Design the shelf that carries the electronics in the rear body of a mapping drone, 400 a year. Positions are from the rear face of a bulkhead, on the centre line. A power board with four M3 holes at 74 x 54 mm is centred 46 aft, on 5 mm spacers, and needs air beneath it. An autopilot (44 x 84) is centred 130 aft. A radio (22 x 48) sits 112 aft and 37 right, a receiver (14 x 26) 161 aft and 33 right, a regulator (22 x 44) 110 aft and 37 left, and a servo board (22 x 44) 159 aft and 35 left. A 5 mm rod antenna stands upright 183 aft and 33 right. The two foam body halves close on the shelf from the sides: their inner faces are 71 from the centre at the bulkhead and 46 at 191 aft, and can be grooved 5 deep. An air outlet starts 218 aft. The load is about 0.15 kg.

The load is small, so what matters is a flat, light sheet that holds screws. I choose 3 mm plywood, laser cut in one pass.

The plan is a plain taper, 152 mm wide at the bulkhead and 102 at the rear, 191 long. Each side edge reaches 5 mm into its groove, so closing the body halves traps the deck and glue finishes the joint.

Wood this thin holds no thread. The four power-board holes are therefore 4.1 mm, for M3 tee nuts with ribbed barrels, pressed in from below with their flanges bedded in epoxy. The epoxy keeps a nut from turning or dropping out once the body is closed. A 54 x 44 window under the board lets air reach its underside. The window's rounded corners stay 15 mm from the hole centres, so a 12 mm nut flange bears on whole wood.

The antenna gets a 5.2 hole. The other boxes are stuck down with tape and need no holes, so they can be moved or replaced.

The model, in CadQuery:

```python
"""Deck. x runs to the right and y forward from the wing root's leading edge, so the bulkhead's rear face is at y = -224; z = 0 is the deck's underside."""

import cadquery as cq

PLAY = 0.1  # of glued seats and sliding fits
PLY = 3
TEE_3 = (3, 12, 0.8, 4.15, 4.1)
BULKHEAD_Y = (-77, -224)  # their backs
DECK = [(51, -415), (76, BULKHEAD_Y[1])]
POWER_BOARD_Y = -270
POWER_HOLES = (74, 54)
WHIP = (5, 58)
WHIP_AT = (33, -407)


def both_sides(half):
    return [*half, *((-x, y) for x, y in reversed(half))]


window = (
    cq.Workplane("XY", origin=(0, POWER_BOARD_Y, 0))
    .rect(54, 44)
    .extrude(PLY)
    .edges("|Z")
    .fillet(10)
)

deck = (
    cq.Workplane("XY")
    .polyline(both_sides(DECK))
    .close()
    .extrude(PLY)
    .cut(window)
    .faces(">Z")
    .workplane(origin=(0, POWER_BOARD_Y, 0))
    .rarray(*POWER_HOLES, 2, 2)
    .hole(TEE_3[4])
    .faces(">Z")
    .workplane(origin=(0, 0, 0))
    .pushPoints([WHIP_AT])
    .hole(WHIP[0] + 2 * PLAY)
)

result = deck
```
